When a short circuit pulls in a circuit breaker's solenoid, one rod must release the latch and then knock the contact open. Positions run along the solenoid's axis from the trip lever's face at rest.

- The plunger that carries the rod spans 10.1 to 21.6 mm. It has a 1.76 mm bore and moves 4.2 mm toward the lever.
- The rod also passes holes of 2.1 mm in the iron core and 2.3 mm in the sleeve.
- The latch is free once the lever has been pushed 2.0 mm.
- The closed contact blade is 1.5 mm thick, centred 1.9 mm beside the axis. Its far face is at 31.8 mm, to be hit after that.
- A wall stands at 37.9 mm.
- The rod must not bridge the air gap magnetically.
- A 3000 A fault pulls with about 27 N (1.6 N/mm² x 17 mm²), plus impact.
- Yearly need: 2 million.

One rod does two jobs in sequence, so its length sets the timing. The tip rests 0.3 mm from the lever and frees the latch after 2.3 mm. The head's underside is 34.8 mm behind the tip and meets the blade after 3.3 mm, which leaves 0.9 mm of stroke to drive it open.

The shank is 1.72 mm, so it slips through the plunger's bore, and a knurl rolled up to 1.80 mm from 18 to 21 mm behind the tip grips there. A plain 1.8 mm shank can't be pressed home: its front must pass through all 11.5 mm of the bore. With the soft steel yielding at about 300 N/mm² of pressure and friction of 0.1, that takes 65 mm² x 300 x 0.1 = 1950 N, but the shank yields at 2.5 mm² x 500 = 1250 N even in work-hardened wire. The knurl bites only in the last 3.3 mm of its way. Even if it touched the bore all round, it would take 17 mm² x 300 x 0.1 = 510 N, and the 1.72 mm shank bears 2.32 mm² x 500 = 1160 N. Its 12 ridges touch about 3 mm², which holds 3 x 300 x 0.1 = 90 N against the pull of 27 N.

The shank passes the blade with 0.29 mm to spare. The 4.1 mm head reaches 0.9 mm over the blade's edge; a head under 2.3 mm would miss it.

With 27 N at the head's rim, 2.05 mm off the axis, the shank sees 55/0.50 + 27/2.32 = 122 N/mm², well within 304's yield strength. Impact is still to be tested, on the knurl's grip too.

Stainless 304 is almost non-magnetic, whereas plain steel would lead flux past the air gap. Cold heading forms the head from wire. The tip tapers to 1.2 mm, so it finds the bore.

CAD program (FreeCAD, mm):

```python
"""Striker. Z = 0 is its tip, which rests 0.3 mm from the trip lever's face; +Z runs to the head."""

import math

import FreeCAD as App
import Part
from FreeCAD import Vector

STRIKER_R = 0.86  # slips through the plunger's 1.76 mm bore
STRIKER_L = 34.8
HEAD_R = 2.05
HEAD_TOP = STRIKER_L + 1
ROUND = 0.3
KNURL_R = 0.9  # over the ridges, which grip at the end of the bore
KNURL_START = 18
KNURL_END = 21
RIDGES = 12

# Half section in the XZ plane, open at the rounded corner of the head
outline = Part.makePolygon([
    Vector(HEAD_R - ROUND, 0, HEAD_TOP),
    Vector(0, 0, HEAD_TOP),
    Vector(0, 0, 0),
    Vector(0.6, 0, 0),
    Vector(STRIKER_R, 0, 0.5),
    Vector(STRIKER_R, 0, STRIKER_L),
    Vector(HEAD_R, 0, STRIKER_L),
    Vector(HEAD_R, 0, HEAD_TOP - ROUND),
])
mid = ROUND * (1 - math.sqrt(0.5))
corner = Part.Arc(
    Vector(HEAD_R, 0, HEAD_TOP - ROUND),
    Vector(HEAD_R - mid, 0, HEAD_TOP - mid),
    Vector(HEAD_R - ROUND, 0, HEAD_TOP),
).toShape()

profile = Part.Face(Part.Wire(outline.Edges + [corner]))
body = profile.revolve(Vector(0, 0, 0), Vector(0, 0, 1), 360)

# Knurl: a star whose inner corners lie within the shank, so that only its ridges stand out
star = []
for i in range(2 * RIDGES):
    r = KNURL_R if i % 2 else 2 * STRIKER_R - KNURL_R
    angle = math.pi * i / RIDGES
    star.append(Vector(r * math.cos(angle), r * math.sin(angle), KNURL_START))
knurl = Part.Face(Part.makePolygon(star + [star[0]])).extrude(Vector(0, 0, KNURL_END - KNURL_START))

result = body.fuse(knurl)
Part.show(result)
```
